Background: this holds a camera of up to 4.5 kg on a stabiliser's quick-release plate, and it must stay with the plate when the camera is off.

Heights are from the surface under the plate where it pulls.
- Plate: 0 to 3.5, with a slot 6.6 mm wide. Below it there are 6.5 mm of room in a channel 32 mm wide.
- Riser: 3.5 to 17.7, with a hole of about 7 mm. A pocket in its top has its floor at 16.6 and takes a DIN 6799 clip for a 5 mm groove, 0.7 thick.
- Rubber pad up to 18.5, where the camera's base lies. The pad is 43 mm long.
- The camera's thread is 1/4-20. Enter it by 4 to 5 mm.
- Tightened with a coin, to about 1 N m.
- On its side the camera tips with 2.6 N m.
- Outdoor use; 20,000 a year.

A coin's 1 N m gives a pull of about 1 / (0.2 × 0.00635) = 790 N. The camera on its side needs 2.6 N m over half the pad's length, 21.5 mm, which is 120 N. So it holds with a wide margin.

I turn it from 303 stainless, which needs no plating that a coin would scratch off. The 14 mm head spans the 6.6 mm slot well. It is 3.5 mm thick and leaves 3 mm free below it in the channel. The coin slot is 2 mm wide and 1.8 deep. At 1.6 mm it would be too narrow for most coins: a euro 5 cent is 1.67 mm thick and a US quarter 1.75.

The shank is 23 mm long and enters the camera by 4.5 mm, about three and a half turns.

A groove 1.2 mm wide, from 16.6 to 17.8, takes the clip, which rests on the pocket's floor and keeps the screw in place. The clip has 0.5 mm of play, because the cast, painted riser and the plate's extruded web can together bring the floor 0.2 mm higher: a groove of 0.8 mm would leave only 0.1 mm of play, and then the clip wouldn't go in. The groove is also the weakest section: 790 N on its 5 mm core gives 40 MPa, which is low for this steel.

The model, in CadQuery:

```python
"""Camera screw."""

import cadquery as cq

QUARTER = 6.35                          # 1/4-20 UNC
PLATE_WEB = 3.5
RISER_H = 14.2
PAD_T = 0.8
CAMERA_SCREW_OUT = 4.5

CLIP_SEAT = RISER_H - 1.1
CLIP_T = 0.7
CLIP_PLAY = 0.5                         # the pocket's floor can lie 0.2 higher
CLIP_GROOVE = 5
CAMERA_HEAD_D, CAMERA_HEAD_T, COIN_SLOT = 14, 3.5, (2, 1.8)
CAMERA_GROOVE = PLATE_WEB + CLIP_SEAT
CAMERA_SCREW_L = PLATE_WEB + RISER_H + PAD_T + CAMERA_SCREW_OUT


def camera_screw_outline():
    """From the tip; the head bears at z = 0. 1/4-20 camera screw"""
    r = QUARTER / 2
    return [(r - 0.7, CAMERA_SCREW_L), (r, CAMERA_SCREW_L - 0.7), (r, 0), (CAMERA_HEAD_D / 2, 0), (CAMERA_HEAD_D / 2, -CAMERA_HEAD_T)]


ring = (
    cq.Workplane("XY", origin=(0, 0, CAMERA_GROOVE))
    .circle(8 / 2)
    .circle(CLIP_GROOVE / 2)
    .extrude(CLIP_T + CLIP_PLAY)
)
coin_slot = (
    cq.Workplane("XY", origin=(0, 0, -CAMERA_HEAD_T))
    .box(CAMERA_HEAD_D + 1, COIN_SLOT[0], COIN_SLOT[1], centered=(True, True, False))
)
screw = (
    cq.Workplane("XZ")
    .polyline([(0, CAMERA_SCREW_L), *camera_screw_outline(), (0, -CAMERA_HEAD_T)])
    .close()
    .revolve(360, (0, 0, 0), (0, 1, 0))
    .cut(ring)
    .cut(coin_slot)
)

result = screw
```
